Rental robots get knocked and rained on, and this part shields the lidar on top of one. It stands on a flat plastic housing that reaches from x −126 to 60 and y ±99 mm, measured from the lidar's axis, x forward; the housing's top is z = 0 and can be reached from below.

The lidar is 85 mm in diameter and 73.5 mm high. Its beams leave at z 36, up to 15° above and below level, and need a clear view over 170° ahead. A plug sticks out behind it to x −55, z 8, and its cable turns down through an opening around x −80. The hood must lift off without disturbing lidar or cable. The yearly need is 120.

The view shapes it: a window from z 15 to 56 mm, open to the front and both sides, begins 10 mm behind the axis. It leaves level beams about 200°, and the steepest ones about 186°. Above it a roof reaches forward over the lidar, with 2.5 mm of air over its top. Below runs a round sill.

A wider block behind, 168 mm across, covers plug and cable and carries the roof. Its back slopes from 78 down to 30 mm.

Roof and sill are hollow, with walls of 2 mm. A mould for that would need several slides, too much for 120 a year, so the hood is printed from PA12 powder and painted. A round opening for the lidar also lets loose powder out.

Four bosses in the rear block take M4 inserts, screwed from below, so no screw shows or leaks. Short ribs tie them to the side walls.

CAD program (FreeCAD, mm):

```python
"""Lidar hood."""

import math
import FreeCAD as App
import Part
from FreeCAD import Vector

LIDAR_D = 85
HOOD_H, HOOD_REAR, HOOD_Y, HOOD_BACK_H, HOOD_RIDGE, HOOD_STEP, HOOD_NECK = 78, -122, 84, 30, -51, -42, 72
NOSE_R, ROOF_X, ROOF_R, SLOT_FROM, SLOT_TO, SLOT_END = 55, 47, 24, 15, 56, -10
PRINT_WALL = 2
HOOD_SCREWS = [(x, s * 60) for x in (-104, -58) for s in (-1, 1)]
Z = Vector(0, 0, 1)


def rounded(points):
    """A closed outline; a third number rounds that corner."""
    corners = []
    for before, p, after in zip(points[-1:] + points[:-1], points, points[1:] + points[:1]):
        corner = Vector(*p[:2])
        if len(p) > 2:
            a = (Vector(*before[:2]) - corner).normalize()
            b = (Vector(*after[:2]) - corner).normalize()
            half = a.getAngle(b) / 2
            reach = p[2] / math.tan(half)
            middle = corner + (a + b).normalize() * (p[2] / math.sin(half) - p[2])
            corners.append((corner + a * reach, middle, corner + b * reach))
        else:
            corners.append((corner,))
    edges = []
    for corner, after in zip(corners, corners[1:] + corners[:1]):
        if len(corner) > 1:
            edges.append(Part.Arc(*corner).toShape())
        edges.append(Part.LineSegment(corner[-1], after[0]).toShape())
    return Part.Face(Part.Wire(edges))


def other_face(points, t):
    """The corners of the face that lies t to the left of a run of points."""
    run = [Vector(*p) for p in points]
    lefts = [Vector(a.y - b.y, b.x - a.x, 0).normalize() for a, b in zip(run, run[1:])]
    moved = [p + (m + n) * (t / (1 + m.dot(n))) for p, m, n in zip(run, lefts[:1] + lefts, lefts + lefts[-1:])]
    return [(p.x, p.y) for p in moved]


def hood_body(wall):
    """The hood as one solid or, given its wall, the room in it."""
    below = -1 if wall else 0
    side = other_face([(HOOD_STEP, HOOD_H), (HOOD_RIDGE, HOOD_H), (HOOD_REAR + 3, HOOD_BACK_H), (HOOD_REAR, 0)], wall)
    half = [(HOOD_STEP - 5, HOOD_NECK - wall), (HOOD_STEP + 3 - wall, HOOD_NECK - wall, 2), (HOOD_STEP + 10 - wall, NOSE_R - wall, 6), (ROOF_X - wall, NOSE_R - wall, ROOF_R - wall)]

    # the rear block with its sloping back
    profile = rounded([(HOOD_STEP - wall, side[0][1]), side[1], (*side[2], 22 - wall), (side[3][0], below), (HOOD_STEP - wall, below)])
    profile.rotate(Vector(0, 0, 0), Vector(1, 0, 0), 90)
    profile.translate(Vector(0, HOOD_Y - wall, 0))
    body = profile.extrude(Vector(0, -2 * (HOOD_Y - wall), 0))
    if not wall:
        edges = [e for e in body.Edges if abs(e.CenterOfMass.y) > HOOD_Y - 0.1 and e.CenterOfMass.z > 1 and e.CenterOfMass.x < HOOD_STEP - 1]
        body = body.makeFillet(2.5, edges)

    # the nose, with its roof
    outline = rounded(half + [(p[0], -p[1], *p[2:]) for p in half[::-1]])
    outline.translate(Vector(0, 0, below))
    body = body.fuse(outline.extrude(Vector(0, 0, HOOD_H - wall - below))).removeSplitter()
    body = body.cut(Part.makeBox(100, 200, SLOT_FROM + 2, Vector(0, -100, below)))

    # the round sill under the window
    sill = Part.makeCylinder(NOSE_R - wall, SLOT_FROM + 2, Vector(0, 0, below), Z, 180)
    sill.rotate(Vector(0, 0, 0), Z, -90)
    body = body.fuse(sill).removeSplitter()

    # the window, open to the front
    r = (SLOT_TO - SLOT_FROM) / 2 + wall
    x = SLOT_END - wall + r
    low, high = SLOT_FROM - wall, SLOT_TO + wall
    start, end = Vector(x, -HOOD_Y, low), Vector(x, -HOOD_Y, high)
    arc = Part.Arc(start, Vector(x - r, -HOOD_Y, (low + high) / 2), end).toShape()
    front = Part.makePolygon([end, Vector(140, -HOOD_Y, high), Vector(140, -HOOD_Y, low), start])
    window = Part.Face(Part.Wire([arc] + front.Edges)).extrude(Vector(0, 2 * HOOD_Y, 0))
    return body.cut(window).removeSplitter()


hood = hood_body(0).cut(hood_body(PRINT_WALL))
lidar = Part.makeCylinder(LIDAR_D / 2 + 0.5, SLOT_TO + 2 * PRINT_WALL)
lidar.rotate(Vector(0, 0, 0), Z, 180)  # seam to the rear, in the open room
hood = hood.cut(lidar)

# bosses, each tied to the wall
bosses = []
for x, y in HOOD_SCREWS:
    boss = Part.makeCylinder(5.5, 13, Vector(x, y, 0))
    boss.rotate(Vector(x, y, 0), Z, math.copysign(90, y))  # seam inside the tie
    tie_y = min(y, math.copysign(HOOD_Y - 1, y))
    tie = Part.makeBox(3, HOOD_Y - 1 - abs(y), 13, Vector(x - 1.5, tie_y, 0))
    bosses += [boss, tie]
hood = hood.multiFuse(bosses).removeSplitter()

for x, y in HOOD_SCREWS:
    hood = hood.cut(Part.makeCylinder(5 / 2, 10, Vector(x, y, 0)))  # for M4 inserts

result = hood
Part.show(result)
```
